While a bag is cut from film tube up to 450 mm wide, something soft must pin the film to a flat metal bar beside the cut. This part does so, from the underside of a rail that comes down with the sealer's arm. The rail's flat underside is the datum. It has a dovetail groove along its whole length, 3 mm wide at the mouth, 5 mm at the bottom and 2.2 mm deep. With the arm shut, the bar's face lies 6.5 mm below the datum; bowing and tolerances can open that by a few tenths. The same hand that closes the machine squeezes this part, so it may ask for no more than about 15 N in all. It must come out for replacement without tools. No heat reaches it. We need 1,500 a year.

A few tenths of error in the gap and only 15 N along half a metre call for something that gives easily. A solid strip would be far too stiff, so the part is a hollow tube of silicone, 40 Shore A, 8 mm outside with a 1 mm wall.

The tube is flattened where it meets the rail and hangs 7.5 mm below it, so it is squeezed 1 mm on the bar. That covers the bow of the rail. A free ring of this section would take 0.022 N/mm, but key and rail hold the tube's top stiff, and a long tube can't spread lengthwise. I estimate 0.04 N/mm, 21 N over the length, to be tested on a sample. As drawn, that is 6 N too much: before it is made, the bore must grow from 6 to 6.4 mm. Stiffness goes with the cube of wall over mean radius, so the 0.8 mm wall brings it down to 0.019 N/mm, 10 N.

A dovetail key on top, 3.3 mm at the neck and 5.3 mm at the head, is 0.3 mm wider than the groove. It grips by itself and pulls out by hand.

Tube and key are one section, so it is extruded and cut to 536 mm, 86 mm longer than the widest film.

The part in CadQuery (millimetres):

```python
"""Film clamp."""

import math

import cadquery as cq

HEIGHT = 110
FLOOR = 8  # height of the feet
TOP = FLOOR + HEIGHT
BAR_H = 12
PIVOT_Z = 149
RAIL_H = 25
KEY_NECK, KEY_W, KEY_H, KEY_GRIP = 3, 5, 2.2, 0.3  # dovetail that holds the film clamp
CLAMP_X, CLAMP_D, CLAMP_BORE, CLAMP_SQUEEZE = (57, 593), 8, 6, 1
CLAMP_DROP = PIVOT_Z - RAIL_H / 2 - TOP - BAR_H + CLAMP_SQUEEZE - CLAMP_D / 2


def dovetail(grip=0):
    neck, head = (KEY_NECK + grip) / 2, (KEY_W + grip) / 2
    return [(-neck, 0), (neck, 0), (head, KEY_H), (-head, KEY_H)]


length = CLAMP_X[1] - CLAMP_X[0]
flat = math.sqrt((CLAMP_D / 2) ** 2 - CLAMP_DROP**2)  # half width of the flat top

key = (
    cq.Workplane("YZ", origin=(CLAMP_X[0], 0, 0))
    .polyline(dovetail(KEY_GRIP))
    .close()
    .extrude(length)
)

clamp = (
    cq.Workplane("YZ", origin=(CLAMP_X[0], 0, 0))
    .moveTo(-flat, 0)
    .threePointArc((0, -CLAMP_DROP - CLAMP_D / 2), (flat, 0))
    .close()
    .moveTo(0, -CLAMP_DROP)
    .circle(CLAMP_BORE / 2)
    .extrude(length)
    .union(key)
)

result = clamp
```
